A floor rack holds a robot's welder and controller on two shelves under a plain top. Design the long horizontal members, two at each of the three levels.

Each runs between two upright posts of 60 x 60 mm square tube, whose facing sides are 880 mm apart. A 3 mm sheet shelf lies on top of the members and is welded to them. The shelf's outer edge lines up with the posts' outer faces.

The heaviest unit is the controller, 111 kg. Count on half of it in the middle of one member. The rack stands indoors, is painted, and must not trap anything that spoils the welds. With 60 racks a year, that makes 360 members.

Half the controller is 545 N. In the middle of 880 mm it bends the rail with 545 x 880 / 4 = 120 N m. A 60 x 60 x 3 mm square tube has a section modulus of about 11,700 mm³, so it sees about 10 MPa and sags 0.1 mm. A smaller tube would carry that too. But 60 mm matches the posts: the faces come out flush, the shelf lies level to the edge, and one size of stock makes posts and rails.

The rail is sawn square to 880 mm from S235 tube. The ends butt flat against the posts and need no notching.

Welding closes both ends, and the air inside expands with the heat and would blow through the last of the weld. A 5.5 mm hole in the middle of one wall lets it out. That wall goes underneath, where dust and drips don't enter.

The model, in OpenSCAD:

```openscad
// Stand long rail, drawn along z from its middle. Its underside looks toward -Y, and the shelf lies on its +Y side.

$fn = 96;
eps = 0.01;

STAND_W = 1000;
POST = 60;
POST_WALL = 3;
POST_R = 6;
VENT_D = 5.5;

module rounded_rectangle(w, h, r) {
    offset(r = r)
        square([w - 2 * r, h - 2 * r], center = true);
}

module box_section(w, h, wall, r, length) {
    linear_extrude(height = length, center = true)
        difference() {
            rounded_rectangle(w, h, r);
            rounded_rectangle(w - 2 * wall, h - 2 * wall, r - wall);
        }
}

module stand_rail(span) {
    difference() {
        box_section(POST, POST, POST_WALL, POST_R, span - 2 * POST);
        // vent
        translate([0, -POST / 2 - eps, 0])
            rotate([-90, 0, 0])
                cylinder(d = VENT_D, h = POST_WALL + 2 * eps);
    }
}

stand_rail(STAND_W);
```
